Six cast-epoxy insulators hold the live poles of a 38 kV circuit breaker to its frame. Each end of an insulator needs a metal thread, because a bolt would strip the resin. This part provides it.

- Bolt: M16, entering 24.5 mm at the frame's end and 26.5 mm at the live end. One design serves both.
- Pull along the axis: 3.9 kN each time the breaker closes, besides the bolt's preload. A rod pushes with 2.6 kN, 554 mm below the upper insulator; the lower one, 370 mm below it, takes 2.6 x 554/370.
- The insulator is 345 mm long with a core 68 mm across. At least 250 mm of solid resin must remain between its two threads' metal.
- Liquid resin surrounds the part during casting and mustn't enter the thread.
- Its outer face lies flush with the insulator's end.
- Indoors, without maintenance.
- 1800 a year.

The resin has to grip this piece without relying on adhesion. Along the axis, a groove round its middle does that: the 30 mm body narrows to 24 mm over a length of 8 mm, with sloping flanks. Cured epoxy fills the groove and locks it. The ring that carries the pull has an area of 254 mm², so 3.9 kN presses on it with about 15 MPa. Round the M16 thread, 4 mm of brass remains at the groove.

Against turning, the groove does nothing: were the insert round all over, only adhesion would keep it from turning in the resin with its bolt. So the 14 mm of body next to the outer face has a straight knurl of 1.6 mm pitch, 30 mm across the crests and 0.7 mm deep. Even a torque of 200 N m then shears the resin round the knurl with only about 10 MPa.

The bore is 34 mm deep, so neither bolt reaches its end. Behind it a 6 mm floor keeps the resin out. The whole insert is 40 mm long; two of them leave 265 mm of solid epoxy between them.

Free-cutting brass C360 suits 1800 pieces a year, turned, knurled and tapped from bar. It needs no plating against rust, and it expands with heat more nearly like epoxy than steel does, which eases the stress in the resin round it.

CAD program (CadQuery, mm):

```python
"""Insulator insert."""

import cadquery as cq

# A profile of (r, z), revolved about z.
profile = [(8, 0), (15, 0), (15, 14), (12, 16), (12, 24), (15, 26), (15, 40), (0, 40), (0, 34), (8, 34)]

piece = cq.Workplane("XZ").polyline(profile).close().revolve(360, (0, 0), (0, 1))

# A straight knurl next to the outer face keeps the insert from turning in the resin.
# Its 59 notches are cut by squares set on their corners, and run out into the groove.
knurl = cq.Workplane("XY").polarArray(15, 0, 360, 59).polygon(4, 1.4).extrude(16)
piece = piece.cut(knurl)

result = piece
```
